This is the hard stop for the upright axis of a painting robot. Two blocks stand on the fixed pedestal and one hangs from the turning part above. All three should be the same piece.

The two mounting faces are 77 mm apart. Blocks sit on a 205 mm radius about the axis. A reducer flange of 173.5 mm radius lies inside that circle. A polyurethane pad is glued to each end of the hanging block: 32 mm wide, 54 mm high, 25 mm thick, its edge level with the block's free end. At contact, with one pad between them, the block centres are 35° apart.

The drive can push with 4,900 N m. A runaway at 100°/s brings 930 J more; if the pad gives 10 mm, reckon with a mean force of 117 kN. 600 a year.

At 205 mm radius the drive's 4,900 N m is 24 kN. I don't leave that to friction under screws: a 20 mm dowel in the base takes it, at 76 MPa in shear. The runaway's 117 kN would bring the dowel to about 370 MPa, which a test must confirm.

The force acts about 41 mm above the base and tries to tip the block. Two M16 screws, 66 mm apart, hold it down. At 24 kN the far one sees about 12 kN. Their heads are sunk below the top.

The block is a curved bar 34 mm wide, just wider than the pad, and 68 mm high. That leaves 9 mm to the opposite face and lets the pads meet the other block over their full height. Both ends are cut parallel to the pad's faces, so that it is pressed flat.

It is milled from quenched and tempered C45 and blackened.

CAD program (build123d, mm):

```python
"""Stop block."""

import math
from collections import namedtuple
from functools import cache
from build123d import *

Metric = namedtuple("Metric", "pitch clear head key bore")
METRIC = {3: Metric(0.5, 3.4, 5.5, 2.5, 6), 4: Metric(0.7, 4.5, 7, 3, 8), 5: Metric(0.8, 5.5, 8.5, 4, 10), 6: Metric(1, 6.6, 10, 5, 11),
          8: Metric(1.25, 9, 13, 6, 15), 10: Metric(1.5, 11, 16, 8, 18), 12: Metric(1.75, 13.5, 18, 10, 20), 14: Metric(2, 16, 21, 12, 23),
          16: Metric(2, 17.5, 24, 14, 26), 20: Metric(2.5, 22, 30, 17, 34)}
SHEAR_DOWEL = (20, 40)
REAM = 0.15
REAM_SHORT = 0.6
Stop = namedtuple("Stop", "radius half high screw grip length")  # half: degrees from a block's middle to its damper's
STOP1 = Stop(205, 17.5, 68, 16, 43, 70)
STOP_W = 34
DAMPER_T = 25
Z = Vector(0, 0, 1)


def polar(r, angle):
    return r * math.cos(math.radians(angle)), r * math.sin(math.radians(angle))


def at_z(z, points):
    return [Vector(x, y, z) for x, y in points]


def standing(points, out):
    return [Plane(origin=p, z_dir=out).location for p in points]


def chamfered(profile, edge):
    """A profile (radius, z), anticlockwise, with its outside corners broken."""
    points, broken = [Vector(r, 0, z) for r, z in profile], []
    for k, p in enumerate(points):
        a, b = p - points[k - 1], points[(k + 1) % len(points)] - p
        if edge and p.X > 0 and a.normalized().cross(b.normalized()).Y < -0.9 and min(a.length, b.length) > 2.5 * edge:
            broken += [p - a.normalized() * edge, p + b.normalized() * edge]
        else:
            broken.append(p)
    return [(p.X, p.Z) for p in broken]


def spun(profile, edge=0.0):
    return Solid.revolve(Face(Wire.make_polygon([(r, 0, z) for r, z in chamfered(profile, edge)])), 360, Axis.Z)


def cleared(points, out, size, grip, sunk=0.0):
    """Clearance holes under screw heads that bear at points; sunk is the counterbore above them."""
    r, bore = METRIC[size].clear / 2, METRIC[size].bore / 2
    tool = spun([(0, -grip), (r, -grip), (r, 0), *([(bore, 0), (bore, sunk)] if sunk else []), (0, sunk)])
    add([at * tool for at in standing(points, out)], clean=False, mode=Mode.SUBTRACT)


def doweled(points, out, dowel):
    """Blind reamed holes for half a dowel and 1.5 more."""
    r, core, depth = dowel[0] / 2, (dowel[0] - REAM) / 2, dowel[1] / 2 + 1.5
    tool = spun([(0, -depth - REAM_SHORT - 0.6 * core), (core, -depth - REAM_SHORT), (core, -depth), (r, -depth), (r, 0), (0, 0)])
    add([at * tool for at in standing(points, out)], clean=False, mode=Mode.SUBTRACT)


def stop_sector(stop, more=0.0):
    """A stop block's outline about its axis, on +x; its ends stand square to the damper between two blocks."""
    arcs = []
    for r in (stop.radius - STOP_W / 2 - more, stop.radius + STOP_W / 2 + more):
        end = stop.half - math.degrees(math.asin((DAMPER_T / 2 - more) / r))
        arcs.append([polar(r, angle) for angle in (-end, 0, end)])
    inner, outer = arcs
    face = Face(Wire([Edge.make_three_point_arc(*outer), Edge.make_line(outer[2], inner[2]), Edge.make_three_point_arc(*inner[::-1]), Edge.make_line(inner[0], outer[0])]))
    return face.fillet_2d(1 + more, face.vertices())


def stop_screws(stop):
    return [polar(stop.radius, side * (stop.half - math.degrees((DAMPER_T + STOP_W) / 2 / stop.radius))) for side in (-1, 1)]


def stop_block(stop):
    """The dowel takes the blow, and the two screws its tipping moment"""
    extrude(stop_sector(stop), amount=stop.high)
    cleared(at_z(stop.grip, stop_screws(stop)), Z, stop.screw, stop.grip, sunk=stop.high)
    doweled([(stop.radius, 0, 0)], -Z, SHEAR_DOWEL)


@cache
def make_stop_block():
    with BuildPart() as piece:
        stop_block(STOP1)
    return piece.part


result = make_stop_block()
```
